This body joins an ISO 9409-1-50-4-M6 wrist, with a 33 mm centring ring, to a tool half's 31.5 g6 spigot, and passes 900 N, 100 N m bending, 80 N m torsion and six 8 bar air lines; 1,000 a year. From its centre (x to the lever, y along the bolt, z to the tool) it guides a greased bolt, 13.95 mm thick above the spigot and 10.95 mm below, and holds a 6 mm index pin at (11, 25), six seals with 8.2 mm beads on a 48 mm circle, 20° apart about ±x, and M5 and M3 air fittings. The lever's holder has an 11.7 mm wide foot at y 24.4, an M5 screw at x −11 and 3 mm pins at x −16.8, z ±3.3; a 4 mm catch enters the rim at −30°; a module sits at y −27.5 with M4 screws at x ±12. An M3 button-head screw, put in from the robot side at y 20.8, runs in the bolt's groove and keeps the bolt in. The lever's crank, 12.5 mm wide, dips to y 29.6, and a 4 mm thick link swings out to +x from the bolt's fork.

Torsion decides the alloy. The index pin sees 80,000/27.3 = 2.9 kN, and 10.5 mm deep in its hole it presses the edge with about 260 MPa, so 7075-T6 is used. The part is a 63 mm ring, 26 mm thick, turned from bar and then milled and drilled.

The cross bore is stepped, 14 mm and then 11 mm from y −17, so the bolt enters from one end and both bearings are reamed in line. It lies at mid-thickness, with 6 mm of metal between its 14 mm part and the coupling face. Flange screws sit in 11 mm counterbores, 7 mm deep, which sink their heads below that face.

Each seal pocket is 7 mm wide with a 7.5 mm undercut for the bead. The holder's seat is 12 mm wide, loose on its foot, because the two pins locate it. The catch hole is 5 mm, so the 4 mm nose drops in without exact alignment. Anodising protects the bores.

The model, in FreeCAD:

```python
"""Body."""

import math
import FreeCAD as App
import Part
from FreeCAD import Vector


def polar(radius, degrees):
    return radius * math.cos(math.radians(degrees)), radius * math.sin(math.radians(degrees))


BODY_D, BODY_T = 63, 26
RIM_R, FACE_Z = BODY_D / 2, BODY_T / 2
BORE_D, BORE_LEAD = 31.5, 1.8
CENTRING_D, CENTRING_DEPTH = 33, 2.5  # H7; the ring comes with the mounting screws, in the kit for each robot
EDGE, MOUTH, BREAK = 0.3, 0.3, 0.15  # chamfers: edges, holes that fit, other holes
PITCH_R, MOUNT_ANGLES = 25, (45, 135, 225, 315)
MOUNT_CBORE_D = 11
MOUNT_D, MOUNT_CBORE_DEPTH = 6.6, 7
DOWEL_D, DOWEL_DEPTH, DOWEL_AT = 6, 6, polar(PITCH_R, 270)
PAD_W, FLAT_Y = 18, -27.5  # the electrical module straddles the pad and sits on the two flats
MODULE_X, MODULE_THREAD, MODULE_TAP_DEPTH, MODULE_DRILL_DEPTH = 12, 4, 6.5, 8
INDEX_D, INDEX_PROUD, INDEX_AT = 6, 5.5, (11, 25)
INDEX_L = 16  # the pin sits H7/m6, 0.012 tight at most, with retaining compound
INDEX_DEPTH = INDEX_L - INDEX_PROUD
TAP_DRILL = {3: 2.5, 4: 3.3, 5: 4.2, 8: 7.25}
AIR_R, AIR_STEP = 24, 20
PORT_ANGLES = (180 - AIR_STEP, 180, 180 + AIR_STEP)
REAR_ANGLES = (-AIR_STEP, 0, AIR_STEP)
AIR_D = 2.5
SEAL_POCKET_D = 7
SEAL_POCKET_DEPTH, UNDERCUT_D, UNDERCUT_W = 4, 7.5, 2  # the seal's bead snaps into the undercut
PORT_Z, PORT_THREAD = -2, 5
PORT_SPOT_D, PORT_SEAT_R, PORT_TAP_DEPTH, PORT_DRILL_DEPTH = 9, 30, 4.7, 7
REAR_Z, REAR_THREAD = -9.6, 3  # M3 push-in fittings up to 6 across pass between the lever and the robot's flange
REAR_SPOT_D, REAR_SEAT_R, REAR_TAP_DEPTH = 5.2, 31.2, 4.5
PIN_D = 3
LAND_D, NECK_D = 14, 11
GUIDE_THREAD = 3
GUIDE_Y = 20.8
GUIDE_CBORE_D = 6
GUIDE_SUNK = 2.4
LAND_BORE_END, RELIEF_D, RELIEF_Y = -17, 17, 29  # in the body
NOTCH_W, NOTCH_X, NOTCH_Y = 5, 6.1, 26.5  # in the body, for the link's back; x: the centre of its round end
SEAT_Y = 24.4
SEAT_W = 12
HOLDER_PIN_X = -16.8
HOLDER_PIN_Z = 3.3
HOLDER_PIN_SLIP_D = 3.03
SCREW_X = -11
SCREW_THREAD = 5
SCREW_TAP_DEPTH = 9.2
SCREW_DRILL_DEPTH = 10.4
SAFETY_ANGLE = -30
CATCH_D, CATCH_DEPTH = 5, 3.5  # in the body's rim


def plane(origin, x_dir, z_dir):
    """A placement with its z axis out of the material."""
    return App.Placement(origin, App.Rotation(x_dir, z_dir.cross(x_dir), z_dir, "ZXY"))


def coupling_face(x, y, depth=0):
    return plane(Vector(x, y, FACE_Z - depth), Vector(1, 0, 0), Vector(0, 0, 1))


def robot_face(x, y, depth=0):
    return plane(Vector(x, y, -FACE_Z + depth), Vector(1, 0, 0), Vector(0, 0, -1))


def radial(angle, radius, z=0):
    """A plane that faces outward, at that radius from the flange axis."""
    return plane(Vector(*polar(radius, angle), z), Vector(0, 0, 1), Vector(*polar(1, angle), 0))


def across_bolt(x, y, way=1, z=0):
    """A plane square to the bolt, facing the holder's end (1) or the pad's (-1)."""
    return plane(Vector(x, y, z), Vector(1, 0, 0), Vector(0, way, 0))


def revolved(points):
    """A solid of revolution about Z, from (radius, z) points."""
    outline = [Vector(r, 0, z) for r, z in points]
    face = Part.Face(Part.makePolygon(outline + outline[:1]))
    return face.revolve(Vector(0, 0, 0), Vector(0, 0, 1), 360)


def hole(at, radius, depth):
    """A plain hole, down from the plane."""
    tool = Part.makeCylinder(radius, depth, Vector(0, 0, 0), Vector(0, 0, -1))
    tool.Placement = at
    return tool


def sunk_hole(at, radius, sink_radius, depth):
    """A hole with a 90 degree countersink, down from the plane."""
    tool = revolved([
        (0, 0),
        (sink_radius, 0),
        (radius, radius - sink_radius),
        (radius, -depth),
        (0, -depth),
    ])
    tool.Placement = at
    return tool


def clearance(at, radius, height):
    """A round clearance, up from the plane."""
    tool = Part.makeCylinder(radius, height)
    tool.Placement = at
    return tool


body = revolved([
    (BORE_D / 2, -FACE_Z + CENTRING_DEPTH),
    (CENTRING_D / 2, -FACE_Z + CENTRING_DEPTH),
    (CENTRING_D / 2, -FACE_Z + MOUTH),
    (CENTRING_D / 2 + MOUTH, -FACE_Z),
    (RIM_R - EDGE, -FACE_Z),
    (RIM_R, -FACE_Z + EDGE),
    (RIM_R, FACE_Z - EDGE),
    (RIM_R - EDGE, FACE_Z),
    (BORE_D / 2 + BORE_LEAD, FACE_Z),
    (BORE_D / 2, FACE_Z - BORE_LEAD),
])
cuts = []

# Coupling face: mounting holes, index pin, seal pockets and air passages
for a in MOUNT_ANGLES:
    at = coupling_face(*polar(PITCH_R, a))
    cuts.append(sunk_hole(at, MOUNT_CBORE_D / 2, MOUNT_CBORE_D / 2 + BREAK, MOUNT_CBORE_DEPTH))
    cuts.append(hole(at, MOUNT_D / 2, BODY_T + 1))
cuts.append(sunk_hole(coupling_face(*INDEX_AT), INDEX_D / 2, INDEX_D / 2 + MOUTH, INDEX_DEPTH))
for a in PORT_ANGLES + REAR_ANGLES:
    x, y = polar(AIR_R, a)
    cuts.append(sunk_hole(coupling_face(x, y), SEAL_POCKET_D / 2, SEAL_POCKET_D / 2 + BREAK, SEAL_POCKET_DEPTH))
    cuts.append(clearance(coupling_face(x, y, SEAL_POCKET_DEPTH), UNDERCUT_D / 2, UNDERCUT_W))
for a in PORT_ANGLES:
    cuts.append(hole(coupling_face(*polar(AIR_R, a)), AIR_D / 2, FACE_Z - PORT_Z))
for a in REAR_ANGLES:
    cuts.append(hole(coupling_face(*polar(AIR_R, a)), AIR_D / 2, FACE_Z - REAR_Z + AIR_D / 2))
for a in PORT_ANGLES:
    at = radial(a, PORT_SEAT_R, PORT_Z)
    cuts.append(clearance(at, PORT_SPOT_D / 2, RIM_R - PORT_SEAT_R + 1))
    cuts.append(sunk_hole(at, PORT_THREAD / 2, PORT_THREAD / 2 + BREAK, PORT_TAP_DEPTH))
    cuts.append(hole(at, TAP_DRILL[PORT_THREAD] / 2, PORT_DRILL_DEPTH))
for a in REAR_ANGLES:
    at = radial(a, REAR_SEAT_R, REAR_Z)
    cuts.append(clearance(at, REAR_SPOT_D / 2, RIM_R - REAR_SEAT_R + 1))
    cuts.append(sunk_hole(at, REAR_THREAD / 2, REAR_THREAD / 2 + BREAK, REAR_TAP_DEPTH))
    cuts.append(hole(at, TAP_DRILL[REAR_THREAD] / 2, REAR_SEAT_R - AIR_R))

# Robot side: dowel hole and the guide screw's seat
cuts.append(sunk_hole(robot_face(*DOWEL_AT), DOWEL_D / 2, DOWEL_D / 2 + MOUTH, DOWEL_DEPTH))
cuts.append(hole(robot_face(0, GUIDE_Y), GUIDE_CBORE_D / 2, GUIDE_SUNK))
cuts.append(sunk_hole(robot_face(0, GUIDE_Y, GUIDE_SUNK),
                      GUIDE_THREAD / 2, GUIDE_THREAD / 2 + MOUTH, FACE_Z - GUIDE_SUNK))

# Cross bore, with room for the lever's crank and the link; the holder's seat runs into it
cuts.append(clearance(across_bolt(0, RELIEF_Y), RELIEF_D / 2, RIM_R))
cuts.append(sunk_hole(across_bolt(0, RELIEF_Y), LAND_D / 2, LAND_D / 2 + MOUTH, RELIEF_Y - LAND_BORE_END))
cuts.append(sunk_hole(across_bolt(0, LAND_BORE_END), NECK_D / 2, NECK_D / 2 + MOUTH, RIM_R))
r = NOTCH_W / 2
a, b = Vector(-NOTCH_X, NOTCH_Y, r), Vector(NOTCH_X, NOTCH_Y, r)
c, d = Vector(NOTCH_X, NOTCH_Y, -r), Vector(-NOTCH_X, NOTCH_Y, -r)
notch = Part.Wire([
    Part.LineSegment(a, b).toShape(),
    Part.Arc(b, Vector(NOTCH_X + r, NOTCH_Y, 0), c).toShape(),
    Part.LineSegment(c, d).toShape(),
    Part.Arc(d, Vector(-NOTCH_X - r, NOTCH_Y, 0), a).toShape(),
])
cuts.append(Part.Face(notch).extrude(Vector(0, RIM_R, 0)))
cuts.append(Part.makeBox(RIM_R, RIM_R, SEAT_W, Vector(-RIM_R, SEAT_Y, -SEAT_W / 2)))
at = across_bolt(SCREW_X, SEAT_Y)
cuts.append(sunk_hole(at, SCREW_THREAD / 2, SCREW_THREAD / 2 + MOUTH, SCREW_TAP_DEPTH))
cuts.append(hole(at, TAP_DRILL[SCREW_THREAD] / 2, SCREW_DRILL_DEPTH))
for z in (HOLDER_PIN_Z, -HOLDER_PIN_Z):
    cuts.append(sunk_hole(across_bolt(HOLDER_PIN_X, SEAT_Y, z=z), HOLDER_PIN_SLIP_D / 2, PIN_D / 2 + MOUTH,
                          SEAT_Y - polar(PITCH_R, MOUNT_ANGLES[0])[1]))

# Module pad and its flats
for x in (PAD_W / 2, -PAD_W / 2 - RIM_R):
    cuts.append(Part.makeBox(RIM_R, RIM_R, BODY_T, Vector(x, FLAT_Y - RIM_R, -FACE_Z)))
for side in (1, -1):
    at = across_bolt(side * MODULE_X, FLAT_Y, -1)
    cuts.append(hole(at, MODULE_THREAD / 2, MODULE_TAP_DEPTH))
    cuts.append(hole(at, TAP_DRILL[MODULE_THREAD] / 2, MODULE_DRILL_DEPTH))

# Catch of the safety pin
cuts.append(clearance(radial(SAFETY_ANGLE, RIM_R - CATCH_DEPTH), CATCH_D / 2, CATCH_DEPTH + 1))

for tool in cuts:
    body = body.cut(tool)

result = body.removeSplitter()
Part.show(result)
```
